Design the base of a floor-mounted robot arm, 300 a year, IP54. It carries 140 kg, 2,300 N m of tilt and 1,225 N m of twist.

Origin: swivel axis at floor level, z up, arm facing -y; mm.
- Floor: M16 on a 250 square; 8 mm pins at (±105, 174).
- Reducer: 150 spigot seated at z 146; nine M10 from below on 118, first at 10°; 10 mm dowel at radius 59, 30°; grease port at (24, 62), fed from +x. Its case turns above z 150, with the heads of eight M10 under its rim, on 204, first at 22.5°.
- Cable tube: 54 bore; flange under z 128, four M5 on 68.
- Stop lever at z 150: M8 pivot (0, 186); 16 mm pins (±40.3, 163.6), 10 kN each.
- Battery plate: x -150, M5 130 x 96 about z 62.
- Connector plate: y 294, M5 232 x 140 about z 96.
- Cable frame: y 216, M5 130 x 32 about z 77; on the same face an M5 earth screw at x -86, z 130.
- Bottom plate: 251 across at z 8, six M4 on 240.
- Zero mark of the swivel: z 150, at 141°, to match the one on the turret.

The base has to be stiff and hollow, with faces on several sides, and its weight does no harm on the floor. Cast iron, sand-cast round one core, gives that in one piece at 300 a year.

A drum tapers from 266 mm at the foot to 220 at the top, with walls of about 8 mm. Beside the grease inlet, the pocket milled for its face starts at y 44, which leaves 6.6 mm of the cone. A start at y 34 would leave only 3.3 mm, too little next to a core that can shift by 1 or 2. The deck under the reducer is 18 mm thick. Tilt pulls the worst reducer screw with 4 x 2,300 / (9 x 0.118) = 8.7 kN, well within an M10.

The foot is 300 mm square and 20 thick. Only four corner pads and a strip under the rear box are milled to floor level; the rest stands 3 mm clear, so the base can't rock on its middle. The bottom plate's screw at (0, 120) lies under the neck, whose hollow therefore has its floor at z 22. A floor at z 14 would leave only 6 mm of iron there, and the 8 mm thread would break through. All six holes end only 0.7 mm short of the drum's hollow, less than the core can shift, so all six screws must go in with thread sealant to keep IP54. The anchors see most when the arm points over a corner: the opposite one then takes about 2,300 / (1.41 x 0.25) = 6.5 kN alone, which is little for an M16.

A neck joins the drum to the rear box for the connectors. Above it a solid block rises to z 150 and holds the stop pins 24 mm deep. A boss on the +x side takes the grease plug, with drilled passages up to the port.

CAD program (CadQuery, mm):

```python
"""Base."""

import math
import cadquery as cq

STOCK = 3  # on cast faces that are machined
DRAFT, LEAST_DRAFT = 1.5, 1.1
PITCH = {3: 0.5, 4: 0.7, 5: 0.8, 6: 1, 8: 1.25, 10: 1.5, 12: 1.5, 16: 2}  # ISO 261 coarse; M12 x 1.5 for plugs and glands
TAP_DRILL = {3: 2.5, 4: 3.3, 5: 4.2, 6: 5, 8: 6.8, 10: 8.5, 12: 10.5, 16: 14}
CLEAR = {3: 3.4, 4: 4.5, 5: 5.5, 6: 6.6, 8: 9, 10: 11, 16: 18}  # ISO 273 medium
DRILL_POINT = 140
TIGHT = 0.02


def polar(radius, angle, about=(0, 0)):
    return (about[0] + radius * math.cos(math.radians(angle)), about[1] + radius * math.sin(math.radians(angle)))


def circle_of(count, diameter, start=0, about=(0, 0)):
    return [polar(diameter / 2, start + 360 * k / count, about) for k in range(count)]


def corners(width, height, about=(0, 0)):
    return [(about[0] + a * width / 2, about[1] + b * height / 2) for a, b in ((1, 1), (-1, 1), (-1, -1), (1, -1))]


def way(side):
    """The unit vector of a side, such as "-X"."""
    return cq.Vector(*((side[-1] == axis) * (-1 if side[0] == "-" else 1) for axis in "XYZ"))


def spot(side, level, at=(0, 0)):
    """A place on the plane square to a side, with its z toward the side; at holds the two other axes, in the order x, y, z."""
    u, v = at
    origin = {"X": (level, u, v), "Y": (u, level, v), "Z": (u, v, level)}[side[-1]]
    x_dir = (0, 1, 0) if side[-1] == "X" else (1, 0, 0)
    return cq.Location(cq.Plane(origin, x_dir, way(side)))


def panel(u0, u1, v0, v1, radius=0):
    """A rectangle between four limits with round corners."""
    sketch = cq.Sketch().push([((u0 + u1) / 2, (v0 + v1) / 2)]).rect(u1 - u0, v1 - v0).reset()
    return sketch.vertices().fillet(radius).reset() if radius else sketch


def outline(points):
    """A polygon; a third number gives a corner a radius."""
    flat = [tuple(p[:2]) for p in points]
    sketch = cq.Sketch().polygon(flat + flat[:1])
    for p in points:
        if len(p) > 2:
            sketch = sketch.vertices(cq.selectors.NearestToPointSelector((p[0], p[1], 0))).fillet(p[2]).reset()
    return sketch


def pad(axis, sketch, start, end, draft=0, edge=0):
    """Extrudes a sketch along an axis from start to end, with draft, and rounds its far edge."""
    name = {"X": "YZ", "Y": "XZ", "Z": "XY"}[axis]
    length = start - end if axis == "Y" else end - start  # the normal of XZ is -Y
    feature = cq.Workplane(name, origin=(way(axis) * start).toTuple()).placeSketch(sketch).extrude(length, taper=draft)
    if edge:
        feature = feature.faces((">" if end > start else "<") + axis).edges().fillet(edge)
    return feature


def turned(profile, at=(0, 0)):
    """Revolves a profile of (radius, level) points about an upright axis through at."""
    return cq.Workplane("XZ").placeSketch(outline(profile)).revolve(360, (0, 0, 0), (0, 1, 0)).translate((at[0], at[1], 0))


def blend(body, feature, radius):
    """Joins a feature to the body and rounds the edges that it makes where it meets the rest."""
    joined = body.union(feature)
    edges = cq.Compound.makeCompound(joined.edges().vals())
    new = edges.cut(*body.edges().vals(), *feature.edges().vals())
    return joined.newObject(new.Edges()).fillet(radius)


def outward(side):
    return -1 if side[0] == "-" else 1


def facing(side, level, limits, stock=STOCK):
    """A plane cut over limits (u0, u1, v0, v1), by a cutter that comes from the side named."""
    return [pad(side[1], panel(*limits), level, level + outward(side) * (stock + 1)).val()]


def seat(side, places, size, top, floor, lead=0):
    """A bore (size: its diameter) or pocket (width, height, corner radius). lead: the chamfer of a fit."""
    deep = abs(top - floor)
    if isinstance(size, tuple):
        w, h, r = size
        cutter = pad("Z", panel(-w / 2, w / 2, -h / 2, h / 2, r), 0.5, -deep)
    else:
        r = size / 2
        mouth = [(r + lead, 0.5), (r + lead, 0), (r, -lead)] if lead else [(r, 0.5)]
        cutter = turned([(0, 0.5), *mouth, (r, -deep), (0, -deep)])
    return [cutter.val().moved(spot(side, top, at)) for at in places]


def lead_in(side, d, level, wide=1.5):
    """A cone of 30 degrees, so wide at the mouth of a bore of diameter d, through which an O-ring enters."""
    out = outward(side)
    deep = level - out * (wide + 1) / math.tan(math.radians(30))
    return [turned([(0, level + out), (d / 2 + wide, level + out), (d / 2 + wide, level), (d / 2 - 1, deep), (0, deep)]).val()]


def mark(side, level, start, end, depth=1):
    """A V groove of 90 degrees from start to end; an axis is at zero when two of them lie in line."""
    start, end = (cq.Vector(*spot(side, level + outward(side), at).toTuple()[0]) for at in (start, end))
    length, wide, deep = (end - start).Length, 2 * (depth + 1), depth + 0.96
    groove = (
        cq.Workplane(cq.Plane((start + end) * 0.5, end - start, way(side) * -1))
        .slot2D(length + wide, wide)
        .workplane(offset=deep)
        .slot2D(length + wide - 2 * deep, wide - 2 * deep)
        .loft(ruled=True)
    )
    return [groove.val()]


def holes(side, places, d, top, depth, kind="drill", through=False):
    """kind: "drill" or "flat" (a counterbore) of diameter d, "ream" to H7, "tap" with thread Md. Blind taps and reamed holes are drilled deeper."""
    drill = {"tap": TAP_DRILL.get(d), "ream": round(d - 0.2, 1)}.get(kind, d)
    pitch = PITCH.get(d, 0)
    drilled = depth + {"tap": 2 * pitch, "ream": 1, "drill": 0.5 * through}.get(kind, 0)
    r, core = d / 2, drill / 2
    point = 0 if kind == "flat" else core / math.tan(math.radians(DRILL_POINT / 2))
    deeper = [(core, -depth), (core, -drilled)] if kind in ("tap", "ream") else []
    cutter = turned([(0, 0.5), (r, 0.5), (r, -depth if deeper else -drilled), *deeper, (0, -drilled - point)])
    return [cutter.val().moved(spot(side, top, at)) for at in places]


def machine(body, features):
    """Cuts faces, seats, marks and holes into a piece."""
    cuts = [cut for feature in features.values() for cut in feature]
    return cq.Workplane(obj=body.val().cut(*cuts).clean())


FOOT, FOOT_THICK, RELIEF, RELIEF_WIDTH, ANCHORS = 300, 20, 3, 128, 250
DRUM_D, DRUM_TOP, BASE_TOP_D, BASE_TOP, BASE_WALL = 266, 108, 220, 150, 8
BASE_DECK = 128  # underside of the wall that carries J1
BATTERY_BOX_WIDTH, BATTERY_BOX_TOP, BATTERY_FACE = 148, 119, -FOOT / 2
PLUG_BOX_WIDTH, PLUG_BOX_FRONT, PLUG_FACE, PLUG_BOX_TOP = 268, 198, 294, 186
NECK_WIDTH, NECK_TOP = 130, 128
DOG_AT, DOG_WIDE, DOG_SWING, DOG_PIN_OUT = (0, 186), 16, 31, 40  # stops J1 at 182 degrees each way
DOG_PIN, DOG_PIN_DEEP, DOG_BUFFER = (16, 40), 24, (30, 14)  # hardened pins in polyurethane rings, which are renewed after a crash
DOG_PINS = [(side * x, y) for x, y in [polar((DOG_WIDE + DOG_BUFFER[0]) / 2, DOG_SWING, polar(DOG_PIN_OUT, DOG_SWING - 90, DOG_AT))] for side in (-1, 1)]
J1_CARRIER_D, J1_CARRIER_SEAT, J1_BORE = 150, 146, 54
J1_CARRIER_SCREWS, J1_CASE_SCREWS, TUBE_SCREWS = circle_of(9, 118, 10), circle_of(8, 204, 22.5), circle_of(4, 68, 45)
J1_DOWEL, J1_DOWEL_AT, J1_MARK_ANGLE = (10, 24), polar(59, 30), 141  # the dowel clocks the carrier
J1_INLET, J1_INLET_FACE, J1_GREASE_WAY = (62, 138), 108, (24, 62)  # new grease enters under the reducer and rises through it
BOTTOM_D, BOTTOM_SEAT, BOTTOM_SCREWS = 251, 8, circle_of(6, 240, 30)
BASE_PINS = [(-105, 174), (105, 174)]
BATTERY_MIDDLE, PLUG_MIDDLE = 62, 96
BATTERY_SCREWS = corners(130, 96, (0, BATTERY_MIDDLE))
PLUG_PLATE_SCREWS = corners(232, 140, (0, PLUG_MIDDLE))
HAN_SCREWS, FRAME_FACE, FRAME_MIDDLE, EARTH_AT = (130, 32), PLUG_BOX_FRONT + 18, 77, (-86, 130)  # Han 24B pattern; cable frame and earth screw in the box
FRAME_SCREWS = corners(*HAN_SCREWS, (0, FRAME_MIDDLE))
BASE_TAPS = {
    "battery plate screws": holes("-X", BATTERY_SCREWS, 5, BATTERY_FACE, 11, "tap"),
    "cable frame and earth screw": holes("+Y", [*FRAME_SCREWS, EARTH_AT], 5, FRAME_FACE, 10, "tap"),
    "J1 grease inlet": holes("+X", [J1_INLET], 12, J1_INLET_FACE, 13, "tap"),
    "inlet passage": holes("+X", [J1_INLET], 8, J1_INLET_FACE - 16, J1_INLET_FACE - 16 - J1_GREASE_WAY[0] + 2),
    "rise of the inlet passage": holes("+Z", [J1_GREASE_WAY], 6, J1_CARRIER_SEAT, J1_CARRIER_SEAT - J1_INLET[1]),
}
BASE_CUTS = {
    "feet": facing("-Z", 0, (-FOOT / 2 - 5, FOOT / 2 + 5, -FOOT / 2 - 5, FOOT / 2 + 5)),
    "rear foot": facing("-Z", 0, (-PLUG_BOX_WIDTH / 2 - 10, PLUG_BOX_WIDTH / 2 + 10, PLUG_FACE - 50, PLUG_FACE + 10)),
    "seat of the bottom plate": seat("-Z", [(0, 0)], BOTTOM_D + 1, -STOCK, BOTTOM_SEAT),
    "bottom plate screws": holes("-Z", BOTTOM_SCREWS, 4, BOTTOM_SEAT, 8, "tap"),
    "seat of the carrier screws": seat("-Z", [(0, 0)], 140, BASE_DECK - STOCK, BASE_DECK),
    "O-ring of the cable tube": lead_in("-Z", J1_BORE, BASE_DECK),
    "locating pins": holes("-Z", BASE_PINS, 8, RELIEF, FOOT_THICK - RELIEF + 1, "ream", True),
    "anchors": holes("-Z", corners(ANCHORS, ANCHORS), CLEAR[16], 0, FOOT_THICK, through=True),
    "cable tube screws": holes("-Z", TUBE_SCREWS, 5, BASE_DECK, 12, "tap"),
    "top": facing("+Z", BASE_TOP, (-115, 115, -115, PLUG_BOX_FRONT)),
    "pilot of the J1 carrier": seat("+Z", [(0, 0)], J1_CARRIER_D, BASE_TOP, J1_CARRIER_SEAT, 0.8),
    "bore of the cable tube": seat("+Z", [(0, 0)], J1_BORE, J1_CARRIER_SEAT, BASE_DECK - 1, 0.5),
    "carrier screws": holes("+Z", J1_CARRIER_SCREWS, CLEAR[10], J1_CARRIER_SEAT, J1_CARRIER_SEAT - BASE_DECK, through=True),
    "carrier dowel": holes("+Z", [J1_DOWEL_AT], J1_DOWEL[0], J1_CARRIER_SEAT, J1_DOWEL[1] / 2, "ream"),
    "face of the grease inlet": seat("+Z", [(J1_INLET_FACE + 11, J1_INLET[0] + 5)], (22, 46, 10), BASE_TOP, J1_INLET[1] - 14),  # off the inlet's middle, to spare the drum's wall
    "zero of J1": mark("+Z", BASE_TOP, polar(104, J1_MARK_ANGLE), polar(124, J1_MARK_ANGLE)),
    "anchor seats": holes("+Z", corners(ANCHORS, ANCHORS), 30, FOOT_THICK, 1, "flat"),
    "dog pivot": holes("+Z", [DOG_AT], 8, BASE_TOP, 16, "tap"),
    "dog pins": holes("+Z", DOG_PINS, DOG_PIN[0] - TIGHT, BASE_TOP, DOG_PIN_DEEP, "ream"),  # P7, for pins of m6
    "battery plate face": facing("-X", BATTERY_FACE, (-FOOT / 2 - 5, FOOT / 2 + 5, -5, BATTERY_BOX_TOP + 5)),
    "connector plate face": facing("+Y", PLUG_FACE, (-PLUG_BOX_WIDTH / 2 - 10, PLUG_BOX_WIDTH / 2 + 10, -5, PLUG_BOX_TOP + 5), 5),
    "connector plate screws": holes("+Y", PLUG_PLATE_SCREWS, 5, PLUG_FACE, 11, "tap"),
}


def base_outside():
    half, box = FOOT / 2, PLUG_BOX_WIDTH / 2
    body = turned([(0, RELIEF), (DRUM_D / 2, RELIEF), (DRUM_D / 2 - 2.5, DRUM_TOP, 20), (BASE_TOP_D / 2 - 1, BASE_TOP + STOCK), (0, BASE_TOP + STOCK)])
    body = blend(body, pad("Z", panel(-half - 2, half, -half, half, 6), RELIEF, FOOT_THICK, DRAFT, 2), 5)
    body = blend(body, pad("Z", panel(BATTERY_FACE - STOCK - 1, -80, -BATTERY_BOX_WIDTH / 2 - 2, BATTERY_BOX_WIDTH / 2 + 2, 7), RELIEF, BATTERY_BOX_TOP, LEAST_DRAFT, 3), 5)
    body = blend(body, pad("Z", panel(-NECK_WIDTH / 2, NECK_WIDTH / 2, 80, PLUG_BOX_FRONT + 20, 10), RELIEF, NECK_TOP, DRAFT, 6), 5)
    body = blend(body, pad("Z", panel(-box, box, PLUG_BOX_FRONT, PLUG_FACE + 5, 9), RELIEF, PLUG_BOX_TOP, LEAST_DRAFT, 5), 5)
    body = body.cut(pad("X", outline([(PLUG_BOX_FRONT - 5, PLUG_BOX_TOP - 26), (PLUG_BOX_FRONT + 32, PLUG_BOX_TOP + 4), (PLUG_BOX_FRONT - 5, PLUG_BOX_TOP + 4)]), -box, box))
    body = blend(body, pad("Z", panel(-box - 4, box + 4, half - 10, PLUG_BOX_FRONT + 14, 6), RELIEF, FOOT_THICK - 1, DRAFT, 2), 5)
    body = body.union(pad("Z", panel(-NECK_WIDTH / 2 - 3, NECK_WIDTH / 2 + 3, 140, PLUG_BOX_FRONT + 12, 10), RELIEF, BASE_TOP + STOCK, LEAST_DRAFT))  # carries the stop dog
    body = blend(body, pad("Z", panel(-98, -72, 56, 80, 5), BATTERY_BOX_TOP - 19, BASE_TOP + STOCK, 3), 5)  # zero mark of J1
    for x, y in corners(half + RELIEF_WIDTH / 2, half + RELIEF_WIDTH / 2):
        size = (half - RELIEF_WIDTH / 2) / 2
        body = body.union(pad("Z", panel(x - size, x + size, y - size, y + size, 6), RELIEF, -STOCK, DRAFT))
    body = body.union(pad("Z", panel(-box, box, PLUG_FACE - 40, PLUG_FACE + 5, 9), RELIEF, -STOCK, DRAFT))
    for x, y in J1_CASE_SCREWS:  # scallops round the cone
        body = body.cut(turned([(0, BASE_TOP - 15), (9, BASE_TOP - 14), (15, BASE_TOP + 5), (0, BASE_TOP + 5)], (x * 1.18, y * 1.18)))
    return body.union(pad("Z", panel(80, J1_INLET_FACE + 4, J1_INLET[0] - 16, J1_INLET[0] + 12, 9), DRUM_TOP - 30, BASE_TOP + STOCK, LEAST_DRAFT))  # boss of the grease inlet, which stands whole in the scallop beside it


def base_room():
    """The hollow of the base, run out through its openings."""
    r, w = DRUM_D / 2 - BASE_WALL, BASE_WALL
    room = turned([(0, -30), (r - 12, -30), (r - 11, 14), (r - 1, 24, 8), (r - 2.5, DRUM_TOP - 3, 12), (r - 16, BASE_DECK + 2, 8), (80, BASE_DECK + 2), (74, BASE_DECK - STOCK),
                   (J1_BORE / 2 - STOCK, BASE_DECK - STOCK), (J1_BORE / 2 - STOCK - 1, BASE_TOP + 30), (0, BASE_TOP + 30)])
    room = room.union(pad("X", panel(-56, 56, 22, 102, 10), -100, BATTERY_FACE - 30))
    room = room.union(pad("Y", panel(-NECK_WIDTH / 2 + w + 2, NECK_WIDTH / 2 - w - 2, RELIEF + w + 11, NECK_TOP - w - 2, 10), 100, PLUG_BOX_FRONT + 20))  # its floor clears a screw of the bottom plate
    room = room.union(pad("Y", panel(-PLUG_BOX_WIDTH / 2 + w + 2, PLUG_BOX_WIDTH / 2 - w - 2, RELIEF + w, PLUG_BOX_TOP - 2 * w, 18), PLUG_FACE - 18, PLUG_BOX_FRONT + w + 2, edge=16))
    room = room.union(pad("Y", panel(-104, 104, 36, 156, 12), PLUG_FACE - 20, PLUG_FACE + 35))
    frame_bosses = [panel(x - 8, x + 8, FRAME_MIDDLE - 25, FRAME_MIDDLE + 25, 6) for x in (-HAN_SCREWS[0] / 2, HAN_SCREWS[0] / 2)]
    earth_boss = cq.Sketch().push([EARTH_AT]).circle(16 / 2).reset()
    for boss in (*frame_bosses, earth_boss):
        room = room.cut(pad("Y", boss, FRAME_FACE, PLUG_BOX_FRONT, -5))
    return room


result = machine(base_outside().cut(base_room()), {**BASE_CUTS, **BASE_TAPS})
```
